This is the first bone of a robot's middle finger. Datum: knuckle axis, x along it, y toward the back, z up the finger.

- Knuckle: a 3 mm pin through a 10 mm wide housing. A 4 mm wide crank on it has a flat top at z = 6.25, and a 2 mm dowel rising from that at y = 5 turns you with 1.1 N m.
- Second joint at z = 33: a 3 mm pin through the fingertip's fork, 7.8 mm wide. Its lowest corners sweep 6.4 mm from that axis.
- Pin heads: 5.8 mm across, undersides 13.6 mm apart at the knuckle and 10.8 mm above. One head of each pin has a flat 2.4 mm off centre and must not turn.
- A lever passes through you, from in front of the knuckle to behind the second joint. Its foot swings forward to y = -7.
- A wire spring on the second pin rests one leg on your front wall.

Neighbouring fingers stand 17.8 mm away. Indoor use, 500 a year.

The dowel's load is 1.1 N m / 6.3 mm = 175 N, beside thin ears and a hollow core. I mill the segment from 7075-T6 and paint it.

It tapers from about 15 mm wide at the knuckle to 12.4 mm at the second joint, which leaves over 2 mm to an equal neighbour. The ears stand 10.3 and 8.1 mm apart, for the housing and the fork.

The lever needs a passage right through, and a front window up to z = 9.6 for its foot. The passage's lower half ends at y = 2, so 2 mm of metal stays in front of the dowel's hole. The floor under the fork lies 6.6 mm below the second axis and clears its 6.4 mm sweep.

The front sill under that joint rises inward at 30 degrees, so the spring's leg cannot slip off.

Both ears of each joint are reamed in line. One pin seat has a flat that keys the head; the other is round.

CAD program (FreeCAD, mm):

```python
"""Middle inner segment."""

import math
import FreeCAD as App
import Part
from FreeCAD import Vector

inner = 33  # knuckle to middle joint
window_rise = 0.6  # its knuckle window is so much higher: the longest link swings furthest forward, and passes the edge by 0.2

INNER_ROOT = (-4.5, 7.7, -5.8, 8.9, 0.5, 3.4, 2.8)
INNER_END = (6.2, -5, 7.1, 0.5, 3.2, 2.8)
OUTER_ROOT = (6.1, -5, 7.1, 0.3, 3, 2.8)
PIVOT = 3
PIN = 2
END_PLAY = 0.1
LEAD_IN = 0.3
DISC_D = 5.8
DISC_FLAT = 2.4
KNUCKLE_EAR, KNUCKLE_SPAN, KNUCKLE_ROOM = 3.5, 13.6, 5.15  # radius; between the discs; half the room between the ears
MIDDLE_EAR, MIDDLE_SPAN, MIDDLE_ROOM = 4.4, 10.8, 4.05
MIDDLE_FLOOR, MIDDLE_SLANT = 6.6, (2, 9, 4)  # the fork's floor under the middle joint; from which y to which it rises toward the back, and by how much
WINDOW_TOP, STEP_Z = 9, 6.3  # of the knuckle window; of the pocket for housing and crank
PASSAGE_STEP, PASSAGE_BACK, POCKET_BACK = (11.2, 13.4), 2, 7.1  # where the two halves of the link's passage overlap; y of the lower half's back, and of the pocket's
SILL_DROP, SILL_SLOPE = 7.3, 30  # the middle window's edge, under its joint; its sill rises inward by so many degrees, so that the spring's other leg can't slip off
CRANK_DOWEL_Y = 5


def smooth(rows, at):
    """The row at that value of its first column, on curves through the given rows that never overshoot."""
    k = min(max(sum(r[0] <= at for r in rows) - 1, 0), len(rows) - 2)
    step = rows[k + 1][0] - rows[k][0]
    t = min(max((at - rows[k][0]) / step, 0), 1)

    def slope(i, c):
        rates = [(b[c] - a[c]) / (b[0] - a[0]) for a, b in zip(rows[max(i - 1, 0):i + 1], rows[max(i - 1, 0) + 1:i + 2])]
        p, q = rates[0], rates[-1]
        return 2 * p * q / (p + q) if p * q > 0 else 0

    return [(1 + 2 * t) * (1 - t) ** 2 * a + t * (1 - t) ** 2 * step * slope(k, c) + t * t * (3 - 2 * t) * b + t * t * (t - 1) * step * slope(k + 1, c)
            for c, (a, b) in enumerate(zip(rows[k], rows[k + 1]))]


def spaced(points, count):
    """count + 1 points at even steps along a line of points."""
    run = [0]
    for a, b in zip(points, points[1:]):
        run.append(run[-1] + math.dist(a, b))
    out = []
    for s in [run[-1] * k / count for k in range(count + 1)]:
        i = min(sum(r <= s for r in run) - 1, len(points) - 2)
        t = (s - run[i]) / (run[i + 1] - run[i])
        out.append(tuple(a + (b - a) * t for a, b in zip(points[i], points[i + 1])))
    return out


def half_section(row, side, draft=0.03):
    """Points over the front (-1) or back (1) of a section, which leans in from its widest line by the draft."""
    z, half, front, back, mid, *full = row
    high, power = (back - mid, full[1]) if side > 0 else (front - mid, full[0])
    turns = [k * math.pi / 200 for k in range(201)]
    rise = [math.sin(t) ** (2 / power) if 0 < k < 200 else 0 for k, t in enumerate(turns)]
    return [((half - draft * abs(high) * r) * math.copysign(abs(math.cos(t)) ** (2 / power), math.cos(t)), mid + high * r, z) for t, r in zip(turns, rise)]


def section(front, back):
    """A closed outline through two rows of points with the same ends."""
    edges = []
    for side in (front, back):
        curve = Part.BSplineCurve()
        curve.interpolate(Points=[Vector(*p) for p in side], Parameters=[float(k) for k in range(len(side))])
        edges.append(curve.toShape())
    return Part.Wire(edges)


def limb(rows, steps):
    """A smooth solid along z through rows of sections."""
    run = [0]
    for a, b in zip(rows, rows[1:]):
        run.append(run[-1] + math.hypot(b[0] - a[0], b[1] - a[1]))
    table = [(s, *r) for s, r in zip(run, rows)]
    even = [smooth(table, run[-1] * k / steps)[1:] for k in range(steps + 1)]
    sections = [section(*(spaced(half_section(r, side), 14) for side in (-1, 1))) for r in even]
    return Part.makeLoft(sections, True, False, False, 8)


def outline(corners):
    """A face through corners (u, v) or (u, v, radius)."""
    ends = []
    for a, b, c in zip(corners[-1:] + corners[:-1], corners, corners[1:] + corners[:1]):
        p = Vector(b[0], b[1], 0)
        if len(b) < 3 or not b[2]:
            ends.append((p, None, p))
            continue
        back = (Vector(a[0], a[1], 0) - p).normalize()
        on = (Vector(c[0], c[1], 0) - p).normalize()
        half = math.acos(back.dot(on)) / 2
        middle = p + (back + on).normalize() * (b[2] / math.sin(half) - b[2])
        ends.append((p + back * (b[2] / math.tan(half)), middle, p + on * (b[2] / math.tan(half))))
    edges = []
    for (start, middle, end), following in zip(ends, ends[1:] + ends[:1]):
        if middle is not None:
            edges.append(Part.Arc(start, middle, end).toShape())
        if (following[0] - end).Length > 1e-6:
            edges.append(Part.LineSegment(end, following[0]).toShape())
    return Part.Face(Part.Wire(edges))


def belt(circles):
    """A face whose edge runs anticlockwise round circles (u, v, radius). A negative radius is a hollow, none a corner."""
    circles = [(*c, 0)[:3] for c in circles]
    lines = []
    for a, b in zip(circles, circles[1:] + circles[:1]):
        way = math.atan2(b[1] - a[1], b[0] - a[0]) - math.acos((a[2] - b[2]) / math.dist(a[:2], b[:2]))
        lines.append((way, *(Vector(c[0] + c[2] * math.cos(way), c[1] + c[2] * math.sin(way), 0) for c in (a, b))))
    edges = []
    for (u, v, r), come, go in zip(circles, lines[-1:] + lines[:-1], lines):
        if r:
            way = come[0] + math.copysign(math.copysign(1, r) * (go[0] - come[0]) % math.tau, r) / 2
            edges.append(Part.Arc(come[2], Vector(u + r * math.cos(way), v + r * math.sin(way), 0), go[1]).toShape())
        edges.append(Part.LineSegment(go[1], go[2]).toShape())
    return Part.Face(Part.Wire(edges))


UPRIGHT = App.Rotation(Vector(1, 0, 0), 90)  # x and y to x and z


def prism(face, axis, start, end):
    """That face drawn out along an axis. Its u and v are y and z along "x", x and z along "y", x and y along "z"."""
    turn, way = {
        "x": (App.Rotation(Vector(1, 1, 1), 120), Vector(1, 0, 0)),
        "y": (UPRIGHT, Vector(0, 1, 0)),
        "z": (App.Rotation(), Vector(0, 0, 1)),
    }[axis]
    return face.transformed(App.Placement(way * start, turn).toMatrix()).extrude(way * (end - start))


def rounded_box(u, v, radius):
    return outline([(u[0], v[0], radius), (u[1], v[0], radius), (u[1], v[1], radius), (u[0], v[1], radius)])


def turned_about_z(profile):
    """A solid of revolution through corners (radius, z)."""
    face = outline(profile).transformed(App.Placement(Vector(), UPRIGHT).toMatrix())
    return face.revolve(Vector(0, 0, 0), Vector(0, 0, 1), 360)


def bore(at, along, d, depth, sink=0, flat=False):
    """A drilled hole. sink is the diameter of its 90 degree lead-in or countersink, and all there is of one without depth."""
    start = [(0, -0.5), (sink / 2, -0.5), (sink / 2, 0), (d / 2, (sink - d) / 2)] if sink else [(0, -0.5), (d / 2, -0.5)]
    end = [(d / 2, depth), (0, depth + (0 if flat else 0.18 * d))] if depth else [(0, sink / 2)]
    place = App.Placement(Vector(*at), App.Rotation(Vector(0, 0, 1), Vector(*along)))
    return turned_about_z(start + end).transformed(place.toMatrix())


def across(point, half, d, sink):
    """A hole along x through a piece that is twice half wide."""
    return bore((half, *point), (-1, 0, 0), d, 2 * half + 1.2, sink=sink)


def disc_seat(point, span):
    """The flat recess for a pivot's disc screw, on the -x side."""
    return bore((-span / 2 - 1.5, *point), (1, 0, 0), DISC_D + 0.2, 1.5, flat=True)


def keyed_seat(point, span, side):
    """The recess for a pivot pin's head, on the +x side. Its flat lies above (1) or below (-1), and keeps the pin from turning."""
    y, z = point
    radius = DISC_D / 2 + 0.1
    flat = DISC_FLAT + END_PLAY
    half = math.sqrt(radius ** 2 - flat ** 2)
    a, b = Vector(y + half, z + side * flat, 0), Vector(y - half, z + side * flat, 0)
    edges = [Part.Arc(a, Vector(y, z - side * radius, 0), b).toShape(), Part.LineSegment(b, a).toShape()]
    return prism(Part.Face(Part.Wire(edges)), "x", span / 2, span / 2 + 2)


def pivot_bore(point, span):
    """Both ears, reamed in line, and the lead-in on the screw's side."""
    return [across(point, span / 2, PIVOT, sink=PIVOT + 2 * LEAD_IN), bore((-span / 2, *point), (1, 0, 0), PIVOT, 0, sink=PIVOT + 0.4)]


top, floor, (start, end, rise) = inner, inner - MIDDLE_FLOOR, MIDDLE_SLANT

part = limb([INNER_ROOT, (inner, *INNER_END), (inner + 5, *OUTER_ROOT)], 6)
side = belt([(0, 0, KNUCKLE_EAR), (7.6, -1.3, -3.2), (11, 2.9), (11, top - 4.8), (0, top, MIDDLE_EAR), (-7, top - 9), (-7, WINDOW_TOP + 2)])
part = part.common(prism(side, "x", -10, 10))

# Room for the housing's cheeks and the crank, and the knuckle window.
part = part.cut(prism(rounded_box((-KNUCKLE_ROOM, KNUCKLE_ROOM), (-10, POCKET_BACK), 2.6), "z", -6, STEP_Z))
part = part.cut(prism(rounded_box((-KNUCKLE_ROOM + 0.01, KNUCKLE_ROOM - 0.01), (-6, WINDOW_TOP + window_rise), 3), "y", -10, -2.6))

# The link's passage
part = part.cut(prism(rounded_box((-3.95, 3.95), (-4.45, PASSAGE_BACK), 2.1), "z", 0, PASSAGE_STEP[1]))
part = part.cut(prism(rounded_box((-3.6, 3.6), (-3.6, 5.5), 2.6), "z", PASSAGE_STEP[0], top + 6))

# The fork for the outer segment.
fork = outline([(-8, top - 5.7), (-1, top - 5.7), (-1, floor), (start, floor, 6), (end, floor + rise), (end, top + 6), (-8, top + 6)])
part = part.cut(prism(fork, "x", -MIDDLE_ROOM, MIDDLE_ROOM))
window = rounded_box((-MIDDLE_ROOM + 0.01, MIDDLE_ROOM - 0.01), (top - SILL_DROP, top), 1.8)
inward = Vector(0, 1, math.tan(math.radians(SILL_SLOPE)))
window = window.transformed(App.Placement(Vector(0, INNER_END[1], 0) - inward, UPRIGHT).toMatrix())
part = part.cut(window.extrude(inward * 5))

# Room for the outer segment's cheeks behind the sill
part = part.cut(prism(outline([(-MIDDLE_ROOM, -3.1, 1.6), (MIDDLE_ROOM, -3.1, 1.6), (MIDDLE_ROOM, 0), (-MIDDLE_ROOM, 0)]), "z", floor, top))

seats = [keyed_seat((0, 0), KNUCKLE_SPAN, 1), keyed_seat((0, top), MIDDLE_SPAN, -1)]
bores = [disc_seat((0, 0), KNUCKLE_SPAN), disc_seat((0, top), MIDDLE_SPAN), *pivot_bore((0, 0), KNUCKLE_SPAN), *pivot_bore((0, top), MIDDLE_SPAN),
         bore((0, CRANK_DOWEL_Y, STEP_Z), (0, 0, 1), PIN, 3.7, sink=PIN + 2 * LEAD_IN)]
for tool in seats + bores:
    part = part.cut(tool)

result = part.removeSplitter()
Part.show(result)
```
